- The pulley that drives a linear module's carriage through an AT5 toothed belt, 40 wide.
- One turn must move the belt 135 mm.
- Shaft: 24 mm, with a round-ended parallel key 8 wide and 36 long that stands 3 mm out of the shaft.
- Neighbours along the shaft: a loose guide flange on each side, 2.95 thick at its hub, then a bearing. The bearings are 47 apart.
- Peak torque 24.7 N m, reversing; belt pull on the shaft 3.4 kN at worst; 300 rpm.
- The finished shaft passes through a 50 mm bore at assembly.
- Dry, enclosed; 300 a year.

135 mm a turn at 5 mm pitch is 27 teeth, 41.8 mm over the tips, which passes the 50 bore easily. The piece is cut from toothed 6061-T6 bar, bored to 24 and broached.

Is aluminium enough for the key? The torque puts 24.7 / 0.012 = 2,060 N on it. Its straight part is 28 long and 3 high in the hub, so the pressure is 25 MPa. That is modest for 6061-T6, even reversing. The keyway is cut 3.3 deep and leaves 3.8 mm to the nearest tooth root.

The width of 41 follows from the stack: 47 less two flange hubs of 2.95 leaves 41.1, so 0.1 mm remains. It also gives the belt 1 mm of side room. The faces stay plain because the flanges are separate, which lets the teeth run straight through the bar.

CAD program (CadQuery, mm):

```python
"""Main pulley."""

import math
import cadquery as cq

LEAD_IN = 0.5
SHAFT_D = 24
MAIN_KEY = (8, 36, 4, 3.3, 7)
BELT_PITCH = 5
CORD = 0.61
GAP_TOP, GAP_ROOT, GAP_DEEP = 3.7, 2.7, 1.25
MAIN_TEETH = 27
MAIN_PULLEY_W = 41


def turned(points):
    """Revolves (radius, z) points about z."""
    return cq.Workplane("XZ").polyline(points).close().revolve(360, (0, 0, 0), (0, 1, 0))


def keyway(bore, key, end):
    """A hub's keyway toward +x."""
    return cq.Workplane("XY").box(bore / 2 + key[3], key[0], end, centered=(False, True, False))


def bore_outline(d, length):
    """(radius, z) of a bore with a lead-in at each end."""
    return [(d / 2 + LEAD_IN, 0), (d / 2, LEAD_IN), (d / 2, length - LEAD_IN), (d / 2 + LEAD_IN, length)]


def pulley_bar(teeth, width):
    """AT5 pulley bar with a gap toward +x."""
    r = teeth * BELT_PITCH / math.tau - CORD
    rim, root = math.sqrt(r ** 2 - (GAP_TOP / 2) ** 2), r - GAP_DEEP
    gap = (
        cq.Workplane("XY")
        .polyline([(root, -GAP_ROOT / 2), (rim, -GAP_TOP / 2), (r + 1, -GAP_TOP / 2),
                   (r + 1, GAP_TOP / 2), (rim, GAP_TOP / 2), (root, GAP_ROOT / 2)])
        .close()
        .extrude(width)
        .val()
    )
    gaps = cq.Workplane("XY").polarArray(0, 0, 360, teeth).eachpoint(lambda loc: gap.moved(loc))
    return cq.Workplane("XY").circle(r).extrude(width).cut(gaps)


def pulley(teeth, bore):
    """bore: its (radius, z) from one face to the other."""
    width = bore[-1][1]
    return pulley_bar(teeth, width).cut(turned([(0, 0), *bore, (0, width)]))


MAIN_BORE = bore_outline(SHAFT_D, MAIN_PULLEY_W)

result = pulley(MAIN_TEETH, MAIN_BORE).cut(keyway(SHAFT_D, MAIN_KEY, MAIN_PULLEY_W))
```
